Users take a pipette's lower end off for steam cleaning, by hand and often in gloves. Your part is the nut that holds it on.

Height 0 is the handle's underside. A 20 × 1 mm male thread hangs from it down to −10. Against the thread's end lies the shaft's flange, 18.2 mm across and 2 mm thick; below the flange the shaft is 13.8 mm across. The nut must clamp that flange firmly every time. The handle above is 24.5 mm wide, and in front an ejector boss slides past 12.4 mm from the axis, so stay inside that radius.

Pulling off a jammed tip drags the shaft down with up to 100 N. The nut is steamed with the rest at 121 °C for 20 minutes and wiped with ethanol. 50,000 a year.

Polypropylene takes the steam and the ethanol, and is cheap to mould. Only the thread needs more than a two-part tool: its core unscrews.

An inward ledge with a 14.2 mm hole passes the shaft and catches the flange. The bearing ring is π(9.1² − 7.1²) = 102 mm², so 100 N is only 1 MPa, which a soft plastic can carry.

The nut is 14.3 mm long and ends 0.5 mm below the handle. That gap matters: if the nut met the handle first, the flange would stay loose. The thread overlaps for 9.5 mm, about nine turns, which spreads the load over plenty of soft thread.

Outside it is 24 to 24.3 mm across, in line with the handle and just clear of the ejector boss, and gives the fingers nearly the largest diameter the room allows. The wall over the thread is about 2 mm. The lower edge is rounded with a 4.5 mm radius.

If the outside were smooth and round, nothing would keep the nut from turning with the unscrewing core, and wet gloves would get little hold on it. So it has twelve lengthwise flutes, about 2 mm wide and 0.4 mm deep, open at the lower edge and ending 1 mm below the top. They narrow slightly toward the top, so the nut still lifts straight out of the mould. They leave at least 1.6 mm of wall over the thread.

CAD program (build123d, mm):

```python
"""Coupling nut. Height 0 is its lower end, 14.8 mm below the handle's underside; BODY_Z, SHAFT_Z and NUT_Z are heights above the lower end of the pipette's tip."""

from build123d import *

TIP_L = 52.5
CONE_SEAT = 7
BODY_Z = 169
GRIP_R = 12.25
SPIGOT_D = 20
SPIGOT_L = 10
NUT_L = 14.3
NUT_GAP = 0.5
FLANGE_T = 2
FLUTES = 12
FLUTE_W = 2.2  # at height 0; 1.9 at the upper end
FLUTE_DEEP = 0.4
FLUTE_END = 1  # below the top
SHAFT_Z = TIP_L - CONE_SEAT
SHAFT_L = BODY_Z - SPIGOT_L - SHAFT_Z
NUT_Z = BODY_Z - NUT_GAP - NUT_L


def polygon(plane, *points):
    """A sketch through points (u, v), or (u, v, corner radius)."""
    with BuildSketch(plane) as sketch:
        Polygon(*[p[:2] for p in points], align=None)
        for p in points:
            if len(p) == 3:
                fillet(sketch.vertices().sort_by_distance((*p[:2], 0))[0], p[2])
    return sketch.sketch


def spin(*points, at=(0, 0), mode=Mode.ADD):
    """Revolves a profile of (radius, height) points about an upright axis."""
    return revolve(Pos(*at) * polygon(Plane.XZ, *points), Axis((*at, 0), (0, 0, 1)), mode=mode)


ledge = SHAFT_Z + SHAFT_L - FLANGE_T - NUT_Z
with BuildPart() as part:
    spin((7.1, 0), (GRIP_R - 0.25, 0, 4.5), (GRIP_R - 0.1, NUT_L), (SPIGOT_D / 2, NUT_L), (SPIGOT_D / 2, ledge + FLANGE_T - NUT_GAP), (9.3, ledge + FLANGE_T - NUT_GAP), (9.25, ledge), (7.1, ledge))
    with BuildSketch():  # flutes, which hold the nut while the core unscrews, and give gloves a grip
        with PolarLocations(GRIP_R - 0.25 - FLUTE_DEEP, FLUTES):
            Rectangle(2, FLUTE_W, align=(Align.MIN, Align.CENTER))
    extrude(amount=NUT_L - FLUTE_END, taper=0.6, mode=Mode.SUBTRACT)  # the taper follows the outside's draft

result = part.part
```
